If a welding robot's base axis overruns at full speed, this part must end the swing. It hangs from the turning turret and meets a fixed cast-iron lug. Heights are measured down from the mouth of its socket.

- Socket in the turret: Ø28, 46 mm deep upward, with a Ø9 hole through the 8 mm roof above it.
- The lug's upper edge is 59 mm below the mouth, with a narrower ridge 6 mm higher, and the lug is 31 mm high.
- The pocket below the mouth is 31 mm wide across the swing. Along the swing its walls are 17 mm from the axis at the mouth and 67 mm away at 49 mm down, where the turret ends.
- Absorb 550 J once, from either side, with no more than 20 kN on the lug.
- Light touches at creep speed should be soft.
- After a crash it must come out downward and be replaced.
- Make 1,500 a year.

A rigid pin would pass the whole blow to the iron, so this one bends. It is turned from normalised S355, which yields a long way before it cracks.

The neck is Ø20. Its plastic section is 20³ ÷ 6 = 1,333 mm³, and at a mean flow stress of 500 MPa it resists 667 N m. So 550 J bends it 0.82 rad, or 47°. The first force at the lug is 667 ÷ 0.059 = 11 kN. It climbs as the steel hardens, so a crash test must confirm the 20 kN, and that the bent tip stays on the lug. A Ø28 neck would start at 31 kN.

The shank is Ø27.9 from 6 mm up the socket, where the moment is 11.3 kN × 65 mm = 735 N m. Its skin sees about 345 MPa, which is just the yield point of S355 at this thickness, but the whole section gives way only at 27.9³ ÷ 6 × 345 MPa = 1,250 N m. So it should stay straight and still slide out of its socket.

An M8 thread in the top takes the screw through the socket's roof. The neck is 80 mm long and reaches 21 mm past the lug's edge. An M6 thread in its tip holds a soft sleeve on the neck, and later takes a puller.

The model, in CadQuery:

```python
"""Stop pin, drawn tip up: z = 0 is the socket's mouth, and z grows toward the tip, which is downward in the robot."""

import math
import cadquery as cq

LEAD = 0.5
PITCH = {3: 0.5, 4: 0.7, 5: 0.8, 6: 1, 8: 1.25, 10: 1.5, 12: 1.75, 16: 2, 20: 1.5, 48: 2}
STOP_PLAY, STOP_TAPER, STOP_TIP_WASHER = 0.1, 6, (6.6, 22, 2)
J1_STOP = 20, 80, 28, 46  # the J1 stop pin in the turret: d, length, shank, socket
J1_STOP_BOLT = 8, 20, 8  # d, length, grip


def depths(d, length, grip):
    """How deep a hole is tapped, and how deep it is drilled."""
    tapped = math.ceil(length - grip + 1.5 * PITCH[d])
    return tapped, tapped + math.ceil(2 * PITCH[d])


def tap(body, face, bolt):
    d = bolt[0]
    tapped, drilled = depths(*bolt)
    return body.faces(face).workplane(origin=(0, 0, 0)).cboreHole(tap_drill(d), d, tapped, drilled)


def tap_drill(d):
    return round(d - PITCH[d] + 0.01, 1)


def stop_pin_section(d, length, shank, socket):
    r = (shank - STOP_PLAY) / 2
    return [(0, -socket), (r, -socket), (r, -STOP_TAPER), (d / 2, 0), (d / 2, length), (0, length)]


def stop_tip():
    """The thread for the sleeve's screw, and for a puller."""
    return 6, 16, STOP_TIP_WASHER[2]


pin = (
    cq.Workplane("XZ")
    .polyline(stop_pin_section(*J1_STOP))
    .close()
    .revolve(360, (0, 0), (0, 1))
    .faces("<Z").edges().chamfer(1)
    .faces(">Z").edges().chamfer(LEAD)
)
pin = tap(pin, ">Z", stop_tip())
pin = tap(pin, "<Z", J1_STOP_BOLT)

result = pin
```
